Beside the earth sensor on a satellite exhibit stands a curved screen, seen from below. Please design it as a smooth scoop without a sharp crease, reaching at least 150 mm below the deck so that it clearly overtops the sensor.

The deck is 2 mm sheet with two 6.6 mm holes, 50 mm apart along Y. Take their midpoint as datum. The sensor, 40 mm across and 85 long, stands at X −84, Y −92. A 55 mm lamp stands at X +101, Y +90, and a 76 mm mast foot at X −31, Y +127. Toward −X there are 300 mm free. The screen carries only its own weight. Indoor air, two a year.

A single strip of 5052-H32 does this: 2 mm thick, 120 mm wide, laser cut, rolled and painted. At two a year a formed shell would need tooling for nothing.

The strip starts as a flat foot under the deck, turns through 63° on an inside radius of 100 mm, and runs on straight to about 190 mm below the deck. That is more than twice the sensor's length, and the large radius gives the scoop without a crease.

The width is set by the neighbours. With 60 mm each side of the datum, the edge passes the sensor by 12 mm and the mast's foot by 29. The two 6.6 mm holes sit in the flat foot, 16 mm from its end and over 20 mm from the start of the curve, so the bolts clamp on flat metal.

The part in build123d (millimetres):

```python
"""Sensor hood. x runs as in the brief, y points up from the deck's underside, and z runs toward the brief's -Y; the brief's datum lies at x = 4."""

from build123d import *

DECK_T = 2
CLEAR = {3: 3.4, 4: 4.5, 5: 5.5, 6: 6.6, 8: 9, 10: 11}
HOOD_AT = (335, -420)
HOOD_LINE = [(20, -1), (-80, -1), (-175, -190)]
HOOD_BEND, HOOD_W = 100, 120
Y = Vector(0, 1, 0)
Z = Vector(0, 0, 1)
UP = (Align.CENTER, Align.CENTER, Align.MIN)


def rod(start, way, d, length, mode=Mode.ADD):
    with Locations(Plane(start, z_dir=way)):
        Cylinder(d / 2, length, align=UP, mode=mode)


def bore(start, way, d, depth):
    rod(start, way, d, depth, Mode.SUBTRACT)


def strip(line, t, radius=None):
    """The section of a folded strip: thickness t about its middle line, inner bend radius t unless given."""
    points = [Vector(*p) for p in line]
    ways = [(b - a).normalized() for a, b in zip(points, points[1:])]
    sides = [Z.cross(w) for w in ways]
    mitres = [sides[0], *((a + b) / (1 + a.dot(b)) for a, b in zip(sides, sides[1:])), sides[-1]]
    left, right = ([p + m * k * t / 2 for p, m in zip(points, mitres)] for k in (1, -1))
    with BuildSketch() as sketch:
        with BuildLine():
            Polyline(*right, *left[::-1], close=True)
        make_face()
        for k in range(1, len(points) - 1):
            inner, outer = (left, right) if ways[k - 1].cross(ways[k]).Z > 0 else (right, left)
            for corner, r in ((inner[k], radius or t), (outer[k], (radius or t) + t)):
                fillet(sketch.vertices().sort_by_distance(corner)[0], r)
    return sketch.sketch


def fold(line, t, width, radius=None):
    extrude(strip(line, t, radius), width / 2, both=True)


def shifted(points, by):
    return [(x + by[0], y + by[1]) for x, y in points]


HOOD_BOLTS = shifted([(4, -25), (4, 25)], HOOD_AT)

with BuildPart() as hood:
    fold(HOOD_LINE, DECK_T, HOOD_W, HOOD_BEND)
    for x, y in HOOD_BOLTS:
        bore((x - HOOD_AT[0], 0, y - HOOD_AT[1]), -Y, CLEAR[6], DECK_T)

result = hood.part
```
